In a robot's wrist a small servo motor drives the tool through a strain wave gear. The adapter holds the motor to the gear's fixed ring and shuts in the grease. Heights are from the motor's face.

- Motor: 30 mm pilot, 2.5 high; two M4 screws on a 46 mm circle, at 45° and 225°. An O-ring of 30 × 1.5 mm seals round the pilot.
- Gear ring: 60 mm across, seated at 10 mm on liquid sealant. Eight M3 × 12 screws on a 54 mm circle, from 22.5°, pass through you and the 5 mm ring into a housing with 4.5 mm of thread.
- That housing begins at 7 mm with a 60.04 mm bore.
- Gear hub on the motor's shaft: 17 mm across, with an M3 set screw at 7.5 mm. It is tightened after you are on the motor.
- Wrist: bore 54.5 mm up to 4.2 mm, then 60.6.

You carry the 0.55 kg motor and 1 N m. 500 a year.

Loads are small and nearly every surface is round, so I turn it from 6061-T6, then mill the notches for the screw heads, and drill and tap it on the mill.

It is 10 mm thick. The lower half is 53 mm across, to fit the wrist's narrow bore. The upper half is 59.98 mm and centres in the housing together with the gear ring.

The M3 heads lie in 6 mm notches, open outward, with 2.5 mm of metal under them. A 12 mm screw then has 12 − 2.5 − 5 = 4.5 mm left, the whole thread of the housing. The motor's M4 threads are 6.1 mm deep.

The bore is 30.04 mm for the pilot, then 19 mm round the gear's hub. At the motor's face a recess of 34 mm by 1.25 mm squeezes the O-ring. A 2.5 mm cross hole lets a key reach the set screw. Its outer end is threaded M3 for a plug, or grease would leave that way.

The part in FreeCAD (millimetres):

```python
"""J6 adapter."""

import math
import FreeCAD as App
import Part
from FreeCAD import Vector

LEAD = 0.5  # lead-in chamfers
SLIP = 0.04
PUSH = 0.02
PITCH = {3: 0.5, 4: 0.7}
CLEAR = {3: 3.4}
O_RING_W = 2
O_RING_DEEP = 1.25


def ring(pcd, count, start=0):
    """Spots on a bolt circle."""
    return [(pcd / 2 * math.cos(t), pcd / 2 * math.sin(t)) for t in (math.radians(start + 360 * k / count) for k in range(count))]


CUP_OD = 60
CUP_RING = 5
CUP_PCD = 54
CUP_BOLTS = 8
CUP_HUB = 17

MOTOR_PILOT = 30
MOTOR_PCD = 46
MOTOR_SCREW = 4
MOTOR_SCREWS = 2
MOTOR_PILOT_L = 2.5
J6_MOTOR_X = 42.5
J6_SEAT_X = 57.5
ADAPTER_D = 53
ADAPTER_RIM = 5
ADAPTER_WEB = 2.5

ADAPTER_T = J6_SEAT_X - CUP_RING - J6_MOTOR_X
HUB_SCREW_Z, ADAPTER_SINK = ADAPTER_T - ADAPTER_RIM / 2, ADAPTER_T - ADAPTER_WEB

X = Vector(1, 0, 0)
Z = Vector(0, 0, 1)
ORIGIN = Vector(0, 0, 0)


def turned(profile):
    """A profile of (radius, z) revolved about the z axis."""
    points = [Vector(r, 0, z) for r, z in profile]
    return Part.Face(Part.makePolygon(points + points[:1])).revolve(ORIGIN, Z, 360)


# The outside and the bore, with a lead-in on each edge that stands out
flange_r = ADAPTER_D / 2
rim_r = (CUP_OD - PUSH) / 2
rim_z = ADAPTER_T - ADAPTER_RIM
o_ring_r = MOTOR_PILOT / 2 + O_RING_W
o_ring_lead = 0.4
pilot_r = (MOTOR_PILOT + SLIP) / 2
pilot_z = MOTOR_PILOT_L + 0.5
hub_r = (CUP_HUB + 2) / 2

body = turned([
    (flange_r - LEAD, 0),
    (flange_r, LEAD),
    (flange_r, rim_z),
    (rim_r - LEAD, rim_z),
    (rim_r, rim_z + LEAD),
    (rim_r, ADAPTER_T - LEAD),
    (rim_r - LEAD, ADAPTER_T),
    (hub_r + LEAD, ADAPTER_T),
    (hub_r, ADAPTER_T - LEAD),
    (hub_r, pilot_z + LEAD),
    (hub_r + LEAD, pilot_z),
    (pilot_r, pilot_z),
    (pilot_r, O_RING_DEEP + LEAD),
    (pilot_r + LEAD, O_RING_DEEP),
    (o_ring_r, O_RING_DEEP),
    (o_ring_r, o_ring_lead),
    (o_ring_r + o_ring_lead, 0),
])
# The seam lies in a notch, so that it splits no face of the rim
body = body.rotated(ORIGIN, Z, 180 / CUP_BOLTS)

cuts = []

# screws' heads: round-ended notches, open outward
head_d = 6
x0, x1, r, low = CUP_PCD / 2, CUP_PCD / 2 + 1.5 * head_d, head_d / 2, -0.1
outline = Part.Wire([
    Part.Arc(Vector(x0, r, low), Vector(x0 - r, 0, low), Vector(x0, -r, low)).toShape(),
    Part.LineSegment(Vector(x0, -r, low), Vector(x1, -r, low)).toShape(),
    Part.LineSegment(Vector(x1, -r, low), Vector(x1, r, low)).toShape(),
    Part.LineSegment(Vector(x1, r, low), Vector(x0, r, low)).toShape(),
])
notch = Part.Face(outline).extrude(Vector(0, 0, ADAPTER_SINK - low))
for k in range(CUP_BOLTS):
    cuts.append(notch.rotated(ORIGIN, Z, 360 * (k + 0.5) / CUP_BOLTS))

# reducer screws
for x, y in ring(CUP_PCD, CUP_BOLTS, 180 / CUP_BOLTS):
    cuts.append(Part.makeCylinder(CLEAR[3] / 2, ADAPTER_WEB + 0.2, Vector(x, y, ADAPTER_SINK - 0.1)))

# motor screws
tap_depth = 6.1
core = (MOTOR_SCREW - PITCH[MOTOR_SCREW]) / 2
drilled = tap_depth + 2.5 * PITCH[MOTOR_SCREW]
tapped = turned([
    (0, -0.01),
    (MOTOR_SCREW / 2, -0.01),
    (MOTOR_SCREW / 2, tap_depth),
    (core, tap_depth),
    (core, drilled),
    (0, drilled + 0.6 * core),
])
for x, y in ring(MOTOR_PCD, MOTOR_SCREWS, 45):
    cuts.append(tapped.translated(Vector(x, y, 0)))

# way to the set screw
cuts.append(Part.makeCylinder((3 - PITCH[3]) / 2, (CUP_OD - CUP_HUB) / 2 + 0.01, Vector(CUP_HUB / 2, 0, HUB_SCREW_Z), X))

# its plug
plug_depth = 5.5
cuts.append(Part.makeCylinder(3 / 2, plug_depth + 0.01, Vector(CUP_OD / 2 - plug_depth, 0, HUB_SCREW_Z), X))

result = body.cut(cuts).removeSplitter()
Part.show(result)
```
